A robot's cast base stands on four feet on a steel pedestal, which leaves a gap that dust and weld spatter could enter. This part closes it.

Measured from the centre of the base:
- The gap between plate and casting is 2.95 mm.
- The casting's underside is 375 mm square, with a round opening of 348 mm diameter in the middle. The seal must bear on the land between.
- The feet stand in round recesses of 44 mm at (±167.5, ±167.5).
- Two 10 mm dowels stand at (114, 175) and (−114, −175); one enters a slot that reaches 1 mm further along the line of the two.
- The robot is lowered from above, so the part must stay put on the plate.
- It carries no weight.
- 1,500 a year.

The feet set the height, so the seal only has to fill 2.95 mm and push back gently. Closed-cell foam of 4.5 mm does that, squeezed by about a third. It is die-cut from self-adhesive sheet and stuck to the plate, so it can't shift as the robot comes down.

The outside is 374 mm square, just within the casting. Corner radii of 150 mm keep it about 12 mm clear of the foot recesses and 2 mm clear of the slotted dowel hole. The window is 324 mm across with the same radius. Its edge lies inside the 348 mm opening all round, so the foam covers the land's inner edge even if it is stuck down a few millimetres off. The narrowest sealed width is at the middle of each side: 187 − 174 = 13 mm.

One closed frame has no joint to leak.

The part in CadQuery (millimetres):

```python
"""Floor gasket."""

import cadquery as cq


FLOOR_GASKET, FLOOR_FOAM = ((-187, 187, -187, 187, 150), (-162, 162, -162, 162, 150)), 4.5  # between base and pedestal


def oblong(u0, u1, v0, v1, r, thickness):
    return (
        cq.Workplane("XY")
        .center((u0 + u1) / 2, (v0 + v1) / 2)
        .rect(u1 - u0, v1 - v0)
        .extrude(thickness)
        .edges("|Z")
        .fillet(r)
    )


def gasket(edge, window, thickness):
    return oblong(*edge, thickness).cut(oblong(*window, thickness))


result = gasket(*FLOOR_GASKET, FLOOR_FOAM)
```
